Heavy battery and motor cables end in ring lugs on a drone's power board, and this post carries the current from lug to copper.

- Board: 2.0 mm thick, with plated 7.1 mm holes. The posts are soldered along with the other parts.
- Lugs for M5, with palms 9.5 or 12 mm wide and 1.7 or 2 mm thick, lie 6 mm above the board.
- The screw comes from above: M5 x 12 with a 1 mm spring washer, tightened to 2 N m.
- Current: up to 150 A, and 200 A for ten seconds, at 44 V.
- The nearest posts of opposite polarity are 13 mm apart.
- Below the board 8 mm is free.
- 1,000 a year.

Brass suits all three demands: it conducts, it solders well once tinned, and free-cutting C360 turns quickly from bar.

The body is 10 mm across and 6 mm high. Round the thread it leaves 59 mm² of metal, so 150 A is about 2.5 A/mm². A wider body would eat into the air gap; at 10 mm, neighbours 13 mm apart keep 3 mm between them.

A 7 mm spigot goes through the board and ends flush with its underside. The shoulder stands on the copper with a ring about 1.5 mm wide, which sets the post's height and gives the solder a second face. The screw clamps the lug to the post alone, so the board takes none of that force; the solder has to keep the post from turning under the 2 N m, which is about 7 MPa in shear over spigot and ring.

The M5 thread runs right through, 8 mm long. The 12 mm screw, less lug and washer, reaches about 1 mm past the bottom, so it fills the whole thread and still clears what lies below. Both ends are chamfered by 0.3 mm.

The model, in FreeCAD:

```python
"""Terminal post."""

import FreeCAD as App
import Part
from FreeCAD import Vector

BOARD_T = 2.0
TERMINAL = {6: (12, 8), 5: (10, 7)}
TERMINAL_H = 6
STUD = 5
size = STUD

body, spigot = TERMINAL[size]
post = Part.makeCylinder(body / 2, TERMINAL_H)
post = post.fuse(Part.makeCylinder(spigot / 2, BOARD_T, Vector(0, 0, -BOARD_T)))
post = post.removeSplitter()
ends = [
    e for e in post.Edges
    if abs(e.CenterOfMass.z + BOARD_T) < 1e-4
    or abs(e.CenterOfMass.z - TERMINAL_H) < 1e-4
]
post = post.makeChamfer(0.3, ends)
post = post.cut(
    Part.makeCylinder(size / 2, BOARD_T + TERMINAL_H + 2, Vector(0, 0, -BOARD_T - 1))
)

result = post
Part.show(result)
```
